Datum: the top face of the boss at the end of a collector arm; heights up.

- Upright pivot that lets the contact head turn 20° each way on the arm.
- Below: the boss, 19.5 deep, with a 6.1 reamed bore. A 1 mm thrust washer lies on top of it.
- Above: the head's plastic yoke, with a collar 15 across from 1 to 7.2. The stem must never pull out of it, and should stay covered at the top.
- The head must not lift off the arm under 100 N, but must be removable for repair.
- Side load: 50 N at 50 above the datum.
- Dusty indoor air with condensation.
- 20,000 a year.

Bending sets the diameter: 50 N × 50 mm = 2.5 N·m, which gives about 118 MPa on 6 mm. Plain C10C, cold headed, is enough.

The yoke is moulded round the upper end. A head 9 mm across and 2 mm thick sits there from 3 to 5 mm above the boss, so about 2 mm of plastic covers it on both faces and it can't pull through. Its edges are rounded 0.4 mm, which spares the plastic a sharp notch.

Below the boss, a 1.6 mm cross hole takes a split pin. Its centre is 1.1 mm under the boss, close enough to leave little end play while the head still turns freely. The stem runs on to 4 mm below the boss, so there is metal under the hole, and its tip is chamfered for entry. Overall it is 28.5 mm long, plated with black zinc.

CAD program (CadQuery, mm):

```python
"""Stem, upright; the top face of the boss is at z = -16."""

import cadquery as cq

CHAMFER = 0.4
STEM_D, STEM_TOP, STEM_L, STEM_HEAD, STEM_HEAD_H = 6, -11, 28.5, 9, 2
COTTER_D, COTTER_Z = 1.6, -36.6

# keys it in the yoke
head = (
    cq.Workplane("XY", origin=(0, 0, STEM_TOP))
    .circle(STEM_HEAD / 2)
    .extrude(-STEM_HEAD_H)
    .edges("%CIRCLE")
    .fillet(CHAMFER)
)

shank = (
    cq.Workplane("XY", origin=(0, 0, STEM_TOP))
    .circle(STEM_D / 2)
    .extrude(-STEM_L)
    .faces("<Z")
    .edges()
    .chamfer(CHAMFER)
)

cotter_hole = (
    cq.Workplane("XZ", origin=(0, 0, COTTER_Z))
    .circle(COTTER_D / 2)
    .extrude(STEM_D, both=True)
)

result = head.union(shank).cut(cotter_hole)
```
